- Floor of a drone's motor pod. It holds the motor's speed controller in the downwash and drops off for repair.
- Datum: motor axis and arm-tube axis; u outward, v across, w up, mm.
- Upper shell meets it at w = 0. Half widths at u: 14 at -145, 24 at -105, 35.5 at -65, 51.5 at -25, 42 at 15, 34 at 35, then 32 to the square end at 67, corners cut 8.5.
- Tube 25 across enters at u = -145.
- Neck: M3 threads at (-111,±12), facing down at w = -14.
- Tip: M3 x 8 screws come down through a plate whose underside is at w = 17.5, at (50,±22).
- Controller 48 x 26 x 9, centred at u = -72, base at w = -22.5, M3 threads 20 either way along u. Fins 28 x 24 stand 18 below its base.
- Tube clamps reach down to w = -17.5 at u = ±39.
- Landing 20 g; damp grass. 240 a year.

The curved floor carries seats, posts and slots at several heights. At 240 a year I print it in PA12 powder, outer face down for the finer skin, with a 1.5 mm wall.

It is 27 mm deep under the motor, and leaves 7.5 mm or more below the clamps. Under the controller the floor thickens to between 2 and 4.5 mm, which makes a level seat, and the screw heads bear on 2 mm. A 29 x 25 window lets the fins out; they stand at least 13 mm into the downwash. Eight slots beside them let out the pod's warm air, and eight more lie either side of the motor. A 5 mm hole at the bottom drains water.

At the tip two 8 mm posts rise to the plate, with 4 mm holes, 7 deep, for brass inserts. They stand above the joint line so that one screw clamps upper shell, plate and floor. At the neck, screw wells end on 2 mm floors. The mouth is bored 25.4 mm, 0.2 clear of the tube all round.

CAD program (CadQuery, mm):

```python
"""Lower pod shell."""

import cadquery as cq

M3_CLEAR = 3.4
INSERT_D = 4
INSERT_HOLE = 7
HEAD_WELL = 6.4
BOSS_D = 8
GAP = 35  # height of the tube clamps, centred on the tube; the plate at the tip lies on them
TUBE_D = 25
POD = [(-145, 14, 9, 15, 15), (-125, 19, 12, 18, 19), (-105, 24, 14.5, 21, 23.5), (-85, 29, 17, 24, 26), (-65, 35.5, 18.5, 26, 27), (-45, 46, 20, 27, 27),
       (-25, 51.5, 21.5, 27, 27), (-5, 49.5, 23.5, 27, 27), (15, 42, 25.5, 27, 27), (35, 34, 27, 27, 27)]
POD_WALL = 1.5
POD_H = 27
POD_NECK_PLAY = 0.4
TIP_FROM, TIP_END, TIP_CORNER, TIP_HALF, TIP_FLAT, TIP_SIDE, TIP_H = 25, 67, 8.5, 32, 23.5, 17, 26.5
NECK_SCREW, TIP_SCREW = (-111, 12), (50, 22)
COLLAR_H = 28
WELL_FLOOR = 2
POD_SLOTS_U, POD_SLOT_V, POD_SLOT, POD_DRAIN = (-26, -18, -10, -2), 35, (14, 3), 5
ESC_U, ESC_SIZE, ESC_SEAT, ESC_SCREWS = -72, (48, 26, 9), -22.5, 40
ESC_FINS = (28, 24, 18)
ESC_SLOTS_U, ESC_SLOT_V, ESC_SLOT = (-81, -73, -65, -57), 20, (9, 3)  # the pod's air leaves past the controller


def flipped(points):
    return [(-x, y) for x, y in points]


def around(half):
    """A closed outline from its right half."""
    return [*half, *flipped(half)[::-1]]


def set_in(points, by):
    """An open line that runs clockwise round a shape, moved into the shape."""
    ways = [(cq.Vector(b) - cq.Vector(a)).normalized() for a, b in zip(points, points[1:])]
    normals = [cq.Vector(w.y, -w.x) for w in (ways[0], *ways, ways[-1])]
    return [(cq.Vector(p) - (a + b) * (-by / (1 + a.dot(b)))).toTuple()[:2] for p, a, b in zip(points, normals, normals[1:])]


def pod_section(u, half, spine, high, low):
    """A flat spine with a round cheek on each side; high is negative for the lower shell."""

    def cheek(s):
        points = [(s * half, low), (s * half, 0.55 * high), (s * (spine + 0.45 * (half - spine)), 0.86 * high), (s * spine, high)]
        return [cq.Vector(u, v, w) for v, w in points]

    right, left = cheek(1), cheek(-1)
    return cq.Wire.assembleEdges([
        cq.Edge.makeBezier(right),
        cq.Edge.makeLine(right[3], left[3]),
        cq.Edge.makeBezier(left[::-1]),
        cq.Edge.makeLine(left[0], right[0]),
    ])


def halved(rows):
    """Twice as many rows, the new ones on a smooth curve through the old."""
    ends = [tuple(2 * a - b for a, b in zip(rows[0], rows[1])), *rows, tuple(2 * a - b for a, b in zip(rows[-1], rows[-2]))]
    between = [tuple((9 * (b + c) - a - d) / 16 for a, b, c, d in zip(*ends[k:k + 4])) for k in range(len(rows) - 1)]
    return [*(row for two in zip(rows, between) for row in two), rows[-1]]


def pod_body(wall=0):
    """The lower half of a pod, or the room within its wall."""
    low = 1 if wall else 0
    rows = [(u, half - 1.1 * wall, spine - 0.4 * wall, wall - down, low) for u, half, spine, up, down in halved(halved(POD))]
    rows[0], rows[-1] = (rows[0][0] + wall, *rows[0][1:]), (rows[-1][0] - wall, *rows[-1][1:])
    tip = set_in([(0, TIP_H), (TIP_FLAT, TIP_H), (TIP_HALF, TIP_SIDE), (TIP_HALF, -low)], wall)[1:]
    plan = set_in([(0, TIP_HALF + 2), (TIP_END - TIP_CORNER - 2, TIP_HALF + 2), (TIP_END, TIP_HALF - TIP_CORNER), (TIP_END, 0)], wall)[:-1]
    within = (
        cq.Workplane("XY")
        .polyline([*plan, *((u, -v) for u, v in plan[::-1])])
        .close()
        .extrude(2 * POD_H, both=True)
    )
    return (
        cq.Workplane("YZ", origin=(TIP_FROM, 0, 0))
        .polyline(around([(v, -w) for v, w in tip]))
        .close()
        .extrude(TIP_END - TIP_FROM)
        .intersect(within)
        .union(cq.Workplane(obj=cq.Solid.makeLoft([pod_section(*row) for row in rows])))
    )


def pair(place):
    return [place, (place[0], -place[1])]


def posts(places, diameter, z, height):
    """Equal cylinders that start at z; a negative height runs down."""
    return cq.Workplane("XY", origin=(0, 0, z)).pushPoints(places).circle(diameter / 2).extrude(height)


def pod_shell():
    """A half shell with the tube's bore and the two screw wells at the neck."""
    bosses = (
        posts(pair(NECK_SCREW), HEAD_WELL + 2.4, -COLLAR_H / 2, -POD_H)
        .union(posts(pair(TIP_SCREW), BOSS_D, -POD_H, 2 * POD_H))
        .union(
            cq.Workplane("XY", origin=(ESC_U, 0, ESC_SEAT - 6))
            .box(ESC_SIZE[0], ESC_SIZE[1] + 2, 6, centered=(True, True, False))
        )
    )
    bore = cq.Workplane("YZ", origin=(POD[0][0], 0, 0)).circle((TUBE_D + POD_NECK_PLAY) / 2).extrude(15, both=True)
    return (
        pod_body()
        .cut(pod_body(POD_WALL).cut(bosses))
        .cut(bore)
        .cut(posts(pair(NECK_SCREW), M3_CLEAR, -POD_H, 2 * POD_H))
        .cut(posts(pair(NECK_SCREW), HEAD_WELL, -(COLLAR_H / 2 + WELL_FLOOR), -POD_H))
    )


esc_screws = [(ESC_U - ESC_SCREWS / 2, 0), (ESC_U + ESC_SCREWS / 2, 0)]

fins = (
    cq.Workplane("XY", origin=(ESC_U, 0, -8))
    .rect(ESC_FINS[0] + 1, ESC_FINS[1] + 1)
    .extrude(-POD_H)
    .edges("|Z")
    .fillet(1)
)
openings = (
    cq.Workplane("XY", origin=(0, 0, -8))
    .pushPoints(esc_screws)
    .circle(M3_CLEAR / 2)
    .pushPoints([(u, v) for u in POD_SLOTS_U for v in (-POD_SLOT_V, POD_SLOT_V)])
    .slot2D(*POD_SLOT, 90)
    .pushPoints([(u, v) for u in ESC_SLOTS_U for v in (-ESC_SLOT_V, ESC_SLOT_V)])
    .slot2D(*ESC_SLOT, 90)
    .pushPoints([(0, 0)])
    .circle(POD_DRAIN / 2)
    .extrude(-POD_H)
)

result = (
    pod_shell()
    .union(posts(pair(TIP_SCREW), BOSS_D, 0, GAP / 2))
    .cut(posts(pair(TIP_SCREW), INSERT_D, GAP / 2, -INSERT_HOLE))
    .cut(fins)
    .cut(openings)
    .cut(posts(esc_screws, HEAD_WELL, ESC_SEAT - WELL_FLOOR, -6))
)
```
